The top of a trailed mower's chassis carries the hinge lugs of two folding wings, 5.8 kNm each about axes at x = ±432, and joins a 100 mm square front beam (y 1175 to 1275, top at z = 712) to the front face of a 100 mm square axle beam at y = 50, centred on z = 355; x is measured from the centreline, y forward from the axle and z from the ground, in mm. It takes a bearing stand on M12 bolts at x = ±100, y = 1112 and 1152, shuts a belt cover from below out to x = ±585 between y = 893 and 1033, and holds link lugs low on its rear face out to x = 597, while two gearbox cradles, 126 wide at y = 820, dip to z = 685 outside x = ±465, and lift levers 77 wide swing through its lower rear at x = 185. The tyres start at x = ±825, and 60 are needed a year. Three cross plates, 12 mm thick and 120 deep, at y = 401, 446 and 574, and a lengthwise web at each of x = ±432 are welded under the top and stiffen it against the wings' moment, which 8 mm plate could not carry alone.

One bent plate can be the top, the rear face and the joint to the axle, so there is no seam at the corner. It is 8 mm S355, laser cut, bent twice by 60° on an 18 mm inner radius, and powder coated after welding.

- The flat top is 1,040 mm wide. Two tongues, 140 mm long, reach out to x = ±585 under the belt cover, so the whole deck need not be that wide.
- Notches 136 mm long in the side edges leave 5 mm on each side of the gearbox cradles.
- The rear face slopes at 60° and widens to 1,400 mm, which gives the link lugs their footing.
- A 124 mm slot leaves 23 mm on each side of the lift levers. It runs out through the bottom edge.
- A short foot, bent level again, meets the front face of the axle beam, where it is welded.

CAD program (CadQuery, mm):

```python
"""Deck, modelled with X forward from the axle, Y up from the ground and Z to the right of the centreline."""

from math import cos, dist, radians, sin, tan
import cadquery as cq

WING_Y = 820
GEAR_X = 432
FRONT_STAND_Y = 1033
STAND_BOLTS = [(x, y) for x in (-100, 100) for y in (1112, 1152)]  # the front stand comes off, and the main belts with it
DECK_Z, DECK_T, DECK_HALF, DECK_REAR, DECK_FRONT, APRON_ANGLE, APRON_FOOT = 720, 8, 520, 335, 1275, 60, 338
BEAM = 100
COVER_Z = 1045
BELT_COVER = [(585, DECK_Z), (585, 950), (520, 1033), (420, COVER_Z)]  # (x, z), the right half
BELT_COVER_Y = (893, FRONT_STAND_Y)
CRADLE_RIB_Y = 58
HEAD_X = 185


def apron(z):
    """A point of the sloping rear face."""
    return DECK_REAR - (DECK_Z - z) / tan(radians(APRON_ANGLE)), z


DECK = [(DECK_FRONT, DECK_Z), (DECK_REAR, DECK_Z), apron(APRON_FOOT), (BEAM / 2, APRON_FOOT)]

slope, wide = dist(DECK[1], DECK[2]), 700
bend = 18  # inside radius
reach = bend + DECK_T  # the cuts go this far to both sides of the plate's face

# The bent plate
lean = DECK_T * tan(radians(APRON_ANGLE / 2))
under = [(x + dx, y - DECK_T) for (x, y), dx in zip(DECK, (0, lean, lean, 0))]
deck = cq.Workplane("XY").polyline(DECK + under[::-1]).close().extrude(wide, both=True)
for (x, y), radius in ((DECK[1], reach), (under[1], bend), (DECK[2], bend), (under[2], reach)):
    deck = deck.edges(cq.selectors.NearestToPointSelector((x, y, 0))).fillet(radius)

top = cq.Workplane("XZ", origin=(0, DECK_Z, 0))
angle = radians(APRON_ANGLE)
rear_face = cq.Workplane(
    cq.Plane(
        origin=(DECK_REAR, DECK_Z, 0),
        xDir=(-cos(angle), -sin(angle), 0),
        normal=(-sin(angle), cos(angle), 0),
    )
)

# The cradles dip through here
cradle = (
    top.center(WING_Y, GEAR_X + 113)
    .placeSketch(cq.Sketch().rect(2 * CRADLE_RIB_Y + 20, 200).vertices().fillet(8))
    .extrude(reach, both=True)
)

# The sides, with a floor that shuts the belt cover's ends from below
(rear, front), end = BELT_COVER_Y, BELT_COVER[0][0]
side = (
    top.polyline(
        [
            (DECK_FRONT + 20, wide + 9),
            (DECK_FRONT + 20, DECK_HALF),
            (front, DECK_HALF),
            (front, end),
            (rear, end),
            (rear, DECK_HALF),
            (DECK_REAR - 20, DECK_HALF),
            (DECK_REAR - 20, wide + 9),
        ]
    )
    .close()
    .extrude(reach, both=True)
    .edges(
        cq.selectors.BoxSelector(
            (rear - 1, DECK_Z - 1, DECK_HALF - 1), (front + 1, DECK_Z + 1, end + 1)
        )
    )
    .fillet(4)
)

corner = (
    rear_face.polyline(
        [(-20, DECK_HALF), (40, DECK_HALF), (245, wide), (245, wide + 9), (-20, wide + 9)]
    )
    .close()
    .extrude(reach, both=True)
)

for cutter in (cradle, side, corner):
    deck = deck.cut(cutter).cut(cutter.mirror("XY"))

stand = top.pushPoints([(y, x) for x, y in STAND_BOLTS]).circle(13.5 / 2).extrude(reach, both=True)

# The lift lever swings through here
lever = (
    rear_face.center(slope, HEAD_X)
    .placeSketch(cq.Sketch().rect(400, 124).vertices().fillet(10))
    .extrude(reach, both=True)
)
foot = (
    cq.Workplane("XZ", origin=(0, APRON_FOOT, 0))
    .center(DECK[2][0] - 60, HEAD_X)
    .rect(160, 124)
    .extrude(reach, both=True)
)

result = deck.cut(stand).cut(lever).cut(foot)
```
